- A pair of these spacers joins a carriage, which runs under a cover, to the table or head outside that cover.
- Datum: the carriage's top face, at mid-length on the spacer's centre line; x along the travel.
- Below: the carriage is 104 long, with M5 threads at x −42, 20 and 42. A 5 mm dowel stands up at x 0, to height 31.
- Above: a flat plate, held by M5 screws at x ±42 that pass down into the carriage; the dowel locates it.
- Beside: the cover's edge is 11 from the centre line on one side, and the carriage ends 6 from it on the other. Cover and screw heads reach 16.2 high, and the plate must pass 5 above them.
- Load: up to 150 N down on one spacer, 35 N along x and, where a head hangs beside its carriage, 70 N along y.
- The spacer must stay put when the plate is taken off.
- 960 a year.

Height comes first: 16.2 of cover plus 5 of air asks for 21.2, so I make it 22. The dowel then reaches 9 into the plate above. The block is 104 long, like the carriage, and 12 wide, which keeps it 5 off the cover and flush with the carriage's side. At 150 N the pressure is about 0.1 MPa, and the screwed joint holds the 70 N sideways by friction, so the screws set the width: a 9.5 counterbore leaves 1.25 on each side.

The two outer holes, 5.5, let the plate's screws through. A third screw at x 20 has its head sunk 5.5 deep, and holds the riser down when the plate is off. The middle hole is 5.1, loose on the dowel, so that the dowel alone lines up plate and carriage and the riser adds no error of its own. Milled from aluminium plate, so each pair comes out equally high, and anodised.

The model, in CadQuery:

```python
"""Riser."""

import cadquery as cq

CLEAR = {3: 3.4, 4: 4.5, 5: 5.5, 6: 6.6, 8: 9, 10: 11, 12: 12.5}
SINK = {3: (6.5, 3), 4: (8, 4.5), 5: (9.5, 5.5), 8: (15, 9)}
DOWEL_D = 5
SADDLE_L = 104
RISER_W = 12
RISER_H = 22
RISER_S = 42
RISER_HOLD_S = 20

riser = (
    cq.Workplane("XY")
    .box(SADDLE_L, RISER_W, RISER_H, centered=(True, True, False))
    .faces(">Z")
    .workplane(origin=(0, 0, RISER_H))
    .tag("top")
    .pushPoints([(-RISER_S, 0), (RISER_S, 0)])
    .hole(CLEAR[5])
    .workplaneFromTagged("top")
    .hole(DOWEL_D + 0.1)
    .workplaneFromTagged("top")
    .pushPoints([(RISER_HOLD_S, 0)])
    .cboreHole(CLEAR[5], *SINK[5])
)

result = riser
```
